This piece ties together the two side walls of a portable wafer cassette and houses its folding handles. Datum: its own centre and underside.

- The walls' inner faces are 321.4 mm apart. Each has a rebate 106 mm long and 2.3 mm deep, whose ceiling is 2 mm above the datum; the wall must hang level from it. Two M5 screws enter through each wall, 28 mm either side of centre, 6 mm up.
- A removable sheet slides past directly below, so nothing may reach under the datum. The walls end 14 mm above it, and another cassette stacks there.
- Two U-shaped handles of 8 mm rod have legs 81 mm apart and grips 91 mm from their pivots. The pivots lie 42.5 mm either side of centre, 7 mm up, on 3 mm pins 22 mm long. Leg ends reach 6.1 mm past the pivot and swing downward.
- Lifting load: 300 N through the handles.
- Rinsed with water and blown dry. Mass matters.
- 600 a year.

A solid 321.4 × 100 × 12 mm block would weigh 1.04 kg. Milling pockets down to a 3 mm floor brings it to about 0.55 kg and gives the handles somewhere to lie. I use 6063-T6, anodised.

Each leg runs in a 9 mm channel between a 5 mm outer rail and a 17 mm rib, so its pin is held on both sides. The pin holes run on into the middle well; they drain, and a pin can be driven out. Openings through the floor at the pivots let the leg ends swing and let water out.

Gaps 28 mm wide leave room for a fingertip beside each grip. They are the weakest section: 150 N × 44.7 mm = 6.7 N·m gives about 18 MPa.

Beyond the gaps, solid bosses give the M5 threads up to 15.7 mm of length. A 2 × 2 mm tongue along each end carries the wall, so in a lift the screws only clamp.

The model, in build123d:

```python
"""Top frame."""

from build123d import *

WIDTH = 342.4
BAND_T = 10.5
SPAN = WIDTH - 2 * BAND_T
TRAY_W = 100
TRAY_T = 12
TRAY_FLOOR = 3
TONGUE = 2
WELL_W, CHANNEL_W, GAP_FROM, GAP_TO = 38, 9, 117, 145  # middle well, channels for the legs, gaps for the grips
TRAY_SCREW_PITCH = 56
ROD_D = 8
HANDLE_W = 81
PIVOT_X, PIVOT_H = 42.5, TRAY_FLOOR + ROD_D / 2
PIN_D = 3
PIN_HOLE = (TRAY_W - WELL_W) / 2  # right into the well, so that the pins drain and can be driven out
DRAIN_L, DRAIN_R = 18, 3.5  # the handles' tails swing through these drains

with BuildPart() as tray:
    with BuildSketch():
        Rectangle(SPAN, TRAY_W)
    extrude(amount=TRAY_T)
    with BuildSketch():  # tongues
        Rectangle(SPAN + 2 * TONGUE, TRAY_W)
    extrude(amount=TONGUE)
    with BuildSketch(Plane.XY.offset(TRAY_FLOOR)):
        Rectangle(SPAN, WELL_W)
        with GridLocations(0, HANDLE_W, 1, 2):
            Rectangle(SPAN, CHANNEL_W)
        with GridLocations(GAP_FROM + GAP_TO, 0, 2, 1):
            Rectangle(GAP_TO - GAP_FROM, HANDLE_W)
    extrude(amount=TRAY_T, mode=Mode.SUBTRACT)
    with BuildSketch():
        with GridLocations(2 * PIVOT_X, HANDLE_W, 2, 2):
            RectangleRounded(DRAIN_L, CHANNEL_W, DRAIN_R)
    extrude(amount=TRAY_FLOOR, mode=Mode.SUBTRACT)
    for side in (-1, 1):
        with Locations(Location((0, side * TRAY_W / 2, PIVOT_H), (-side * 90, 0, 0))), GridLocations(2 * PIVOT_X, 0, 2, 1):
            Hole(PIN_D / 2, PIN_HOLE)
        with Locations(Location((side * SPAN / 2, 0, TRAY_T / 2), (0, side * 90, 0))), GridLocations(0, TRAY_SCREW_PITCH, 1, 2):
            Hole(5 / 2, SPAN / 2 - GAP_TO)  # M5, through the boss

result = tray.part
```
